An optical cable is sold coiled, with a plug at each end. This piece holds it in sight under a clear lid. Datum: centre of the base.

- Coil with its two straps: 174 mm across, 85 mm bore, 27.4 mm high. The straps, 30 mm wide, are in front and at the back; elsewhere the coil is 25.4 mm high.
- Each plug, label up: 18.35 wide, 8.5 thick for 52.5 mm from the tip. Then its underside drops 2.25 mm, and an 18.6 mm wide tab ends 126.2 mm from the tip. Fingers must reach it.
- The cord leaves over the tab's end and bends to 30 mm radius or more.
- Lid: comes down outside, leaning 5°; 283.5 x 193.3 inside at height 29.7. Finger notches 4 deep: 73 long in front, 41 at each side (y 12). Four beads, 52 x 7 and 0.4 deep, at height 7.5, x ±87, front and back. Two pads, 33 x 21 at x ±113.5, y -34.5, hang to height 26.35 and keep the plugs down; a panel in the middle, 98 x 69, hangs to 27.3.
- Carton: 340 x 240 x 35 inside.
- Contents 325 g.
- 50,000 a year.

Large, thin and see-through: that is thermoforming, in clear PET. Sheet of 0.8 mm ends up near 0.45 mm in the walls. The outer walls lean 5° and the pockets 3°, so that the tray strips off its tool.

A round well of 89.5 mm radius takes the coil, with a hub in the middle that stiffens the floor. The plugs lie beside it in beds 12.4 mm below the deck. A channel 2.25 mm deeper takes each plug's rear and its tab.

Two narrow waists hold each plug sideways, with 0.3 to 0.4 mm to spare at the bed. Between them the tray widens to a trough, which leaves nearly 14 mm beside the plug for a finger. Each lane then curves back to the coil, so the cord bends at about 42 mm.

The lid's beads snap into grooves 0.45 mm deep, shallow enough to strip off the tool. The rim is 302 x 214 mm.

The model, in CadQuery:

```python
"""Tray."""

from math import hypot, radians, tan
import cadquery as cq

HALF_H = 8.5 / 2
STOP_Y = 4.2
SHOULDER_Y = STOP_Y + 48.3
HUMP_Z = 6.5
PLUG_X, PLUG_Y, PLUG_Z = 113.5, -80.2, 21.1
SHEET, WALL_DRAFT, POCKET_DRAFT, FORM_R = 0.45, 5, 3, 1.4  # walls as formed, and draft
TRAY_W, TRAY_L, TRAY_H, TRAY_R = 283.5, 193.3, 29.2, 11
RIM_W, RIM_L, RIM_R = 302, 214, 14
NOTCH_D, FRONT_NOTCH, SIDE_NOTCH, SIDE_NOTCH_Y = 4, 73, 41, 12
BEAD_X, BEAD_Z, BEAD_L, BEAD_H = 87, 7.5, 52, 7
BEAD_D, BEAD_FLANK, BEAD_R = 0.45, 60, 1  # the snap beads are shallow, so that the walls strip off the tools
WELL_R, WELL_CORNER, HUB_R = 89.5, 3.4, 33
HUB_Z = 24
LANE_IN, LANE_OUT, LANE_END, HORN_END, LANE_R, HORN_R = 101, 128.5, 92.5, 68, 45, 32
TROUGH_X, TROUGH_Y, TROUGH_END, TROUGH_R = 136.5, -49.7, -17.3, 7
BAY_W, BAY_Y, BAY_R, POCKET_R = 32, -88, 6, 2.5
WAIST_W, WAIST_Y, WAIST_L, WAIST_R = 20.4, -62.8, 3.2, 1.5  # two waists hold each plug sideways, with a little play: one in its bay, one behind the trough
LEDGE_Z, LEDGE_END = 21.5, 41
BED_W, BED_Y, BED_END, BED_R = 22.5, -83, 49, 4


def outline(slab):
    """The plan of a slab: the wire round its upper face."""
    return slab.faces(">Z").wires().val()


def tapered(plan, start, end, draft):
    """A prism on a plan, from one height up or down to another, that narrows by the draft on its way."""
    return cq.Workplane().add(plan).toPending().extrude(end - start, taper=draft).translate((0, 0, start))


def square_plan(x, y, width, length, radius):
    return outline(cq.Workplane().moveTo(x, y).rect(width, length).extrude(-1).edges("|Z").fillet(radius))


def round_plan(diameter):
    return cq.Workplane().circle(diameter / 2).val()


def grown(plan, amount):
    return plan.offset2D(amount)[0] if amount else plan


def mound(plan, top, bottom, radius=0, draft=POCKET_DRAFT):
    """A drafted form that has this plan at its top, with a rounded edge there."""
    form = tapered(grown(plan, (top - bottom) * tan(radians(draft))), bottom, top, draft)
    return form.edges(">Z").fillet(radius) if radius else form


def hollow(plan, top, bottom, radius):
    """A drafted pocket that has this plan at its top, with a rounded floor."""
    return tapered(plan, top, bottom, POCKET_DRAFT).edges("<Z").fillet(radius)


def rounded_slab(half):
    """A slab that is symmetric about the y axis, from the corners (x, y, radius) of its right half, front to back."""
    corners = half + [(-x, y, r) for x, y, r in reversed(half)]
    slab = cq.Workplane().polyline([(x, y) for x, y, r in corners]).close().extrude(-1)
    for x, y, r in corners:
        slab = slab.edges(cq.selectors.NearestToPointSelector((x, y, -0.5))).fillet(r)
    return slab


def wall_plan(grow):
    """The tray's outer wall at the top, with a finger notch in front and at each side."""
    x, y = TRAY_W / 2, TRAY_L / 2
    a, b = SIDE_NOTCH_Y - SIDE_NOTCH / 2, SIDE_NOTCH_Y + SIDE_NOTCH / 2
    slab = rounded_slab([(FRONT_NOTCH / 2, NOTCH_D - y, 5), (FRONT_NOTCH / 2 + NOTCH_D, -y, 5), (x, -y, TRAY_R),
                         (x, a - NOTCH_D, 5), (x - NOTCH_D, a, 5), (x - NOTCH_D, b, 5), (x, b + NOTCH_D, 5), (x, y, TRAY_R)])
    return grown(outline(slab), grow)


def beads(shrink):
    """The four snap grooves in the tray's front and back walls, or the forms that nest in them, smaller by so much all round."""
    y, draft = TRAY_L / 2 + (TRAY_H - BEAD_Z) * tan(radians(WALL_DRAFT)), 90 - BEAD_FLANK
    less = 2 * (BEAD_D * tan(radians(draft)) + shrink * tan(radians(BEAD_FLANK / 2)))
    floor = cq.Workplane().slot2D(BEAD_L - less, BEAD_H - less).val()
    bead = (
        mound(floor, BEAD_D - shrink, -2, BEAD_R - shrink, draft)
        .rotate((0, 0, 0), (1, 0, 0), 90 + WALL_DRAFT)
        .translate((0, y, BEAD_Z))
    )
    return [bead.rotate((0, 0, 0), (0, 0, 1), angle).translate((x, 0, 0)) for x in (-BEAD_X, BEAD_X) for angle in (0, 180)]


def round_on_well(slab):
    """Round the corners where a slab meets the wall of the coil's well."""
    return (
        slab.edges("|Z")
        .filter(lambda e: abs(hypot(e.Center().x, e.Center().y) - WELL_R) < 0.01 and abs(e.Center().y) > 1)
        .fillet(WELL_CORNER)
    )


def opening_plan():
    """The tray's opening: the coil's well, the finger troughs, the lanes of the two leads, and the plugs' bays.
    A bay pinches in to its waist, and widens again to a small pocket at each side of the plug."""
    bay, waist = BAY_W / 2, WAIST_W / 2
    flank = [(bay, BAY_Y, BAY_R), (bay, WAIST_Y, POCKET_R), (waist, WAIST_Y, WAIST_R), (waist, WAIST_Y + WAIST_L, WAIST_R),
             (bay, WAIST_Y + WAIST_L, POCKET_R), (bay, TROUGH_Y, WAIST_R)]
    corners = [*((PLUG_X - x, y, r) for x, y, r in reversed(flank)), *((PLUG_X + x, y, r) for x, y, r in flank),
               (TROUGH_X, TROUGH_Y, TROUGH_R - 2), (TROUGH_X, TROUGH_END, TROUGH_R), (PLUG_X + waist, TROUGH_END, WAIST_R),
               (PLUG_X + waist, TROUGH_END + WAIST_L, WAIST_R), (LANE_OUT, TROUGH_END + WAIST_L, POCKET_R), (LANE_OUT, LANE_END, LANE_R)]
    well = cq.Workplane().circle(WELL_R).extrude(-1)
    return outline(round_on_well(rounded_slab(corners).union(well)))


def horn_plan():
    """The island between the well and the right lane. Its heel is the inner side of the plug's rear waist."""
    heel = PLUG_X - WAIST_W / 2
    step = heel - LANE_IN
    slab = rounded_slab([(heel, TROUGH_END, WAIST_R), (heel, TROUGH_END + step, WAIST_R), (LANE_IN, TROUGH_END + 2 * step, POCKET_R),
                         (LANE_IN, HORN_END, HORN_R)])
    well = cq.Workplane().circle(WELL_R).extrude(-1)
    return outline(round_on_well(slab.cut(well).solids(">X")))


def ledge_plans():
    """The ledges beside each plug: one round its nose, and one along its lane's outer wall, which steps down before the tab's end."""
    bay, bed = BAY_W / 2 + 3, BED_W / 2
    nose = rounded_slab([(bay, BAY_Y - 3, 2), (bay, TROUGH_Y, 2), (bed, TROUGH_Y, 2), (bed, BED_Y, BED_R - 1)])
    start = TROUGH_END + SHEET  # within the rear waist
    return [plan for side in (1, -1) for plan in
            (outline(nose.translate((side * PLUG_X, 0, 0))),
             square_plan(side * (PLUG_X + (bay + bed) / 2), (start + LEDGE_END) / 2, bay - bed, LEDGE_END - start, 2))]


def tray_form(under):
    """All that lies below the tray's upper face (under = 0) or below its lower face (under = SHEET)."""
    deck, floor = TRAY_H - under, SHEET - under
    bed, channel = PLUG_Z - HALF_H - under, PLUG_Z - HUMP_Z - under
    inner, outer = FORM_R + under, FORM_R - under

    terraces = mound(wall_plan(-under - 1), bed, floor - 1)  # floor of beds, troughs and lanes
    for x in (-PLUG_X, PLUG_X):  # channel for the plug's hump and tab
        start = PLUG_Y + SHOULDER_Y - 2
        plan = grown(square_plan(x, (start + BED_END) / 2, BED_W, BED_END - start, BED_R), under)
        terraces = terraces.cut(hollow(plan, bed, channel, inner - 0.5))
    terraces = terraces.edges(">Z").fillet(outer - 0.5)
    for plan in ledge_plans():
        terraces = terraces.union(mound(grown(plan, -under), LEDGE_Z - under, floor, outer))
    terraces = terraces.cut(hollow(round_plan(2 * (WELL_R + 0.5 + under)), deck, floor, inner))
    terraces = terraces.union(mound(round_plan(2 * (HUB_R - under)), HUB_Z - under, floor - 1, outer + 1))

    horn = mound(grown(horn_plan(), -under), deck, floor - 1, outer)

    form = mound(wall_plan(-under), deck, floor, draft=WALL_DRAFT)
    for bead in beads(-under):
        form = form.cut(bead)
    opening = grown(opening_plan(), under + tan(radians(POCKET_DRAFT)))
    form = form.cut(tapered(opening, deck + 1, floor - 0.5, POCKET_DRAFT))
    form = form.edges(">Z").fillet(outer)
    rim = (
        cq.Workplane(origin=(0, 0, floor))
        .rect(RIM_W + 2 * under, RIM_L + 2 * under)
        .extrude(-3)
        .edges("|Z")
        .fillet(RIM_R)
    )
    return form.union(horn).union(horn.mirror("YZ")).union(terraces).union(rim)


result = tray_form(0).cut(tray_form(SHEET))
```
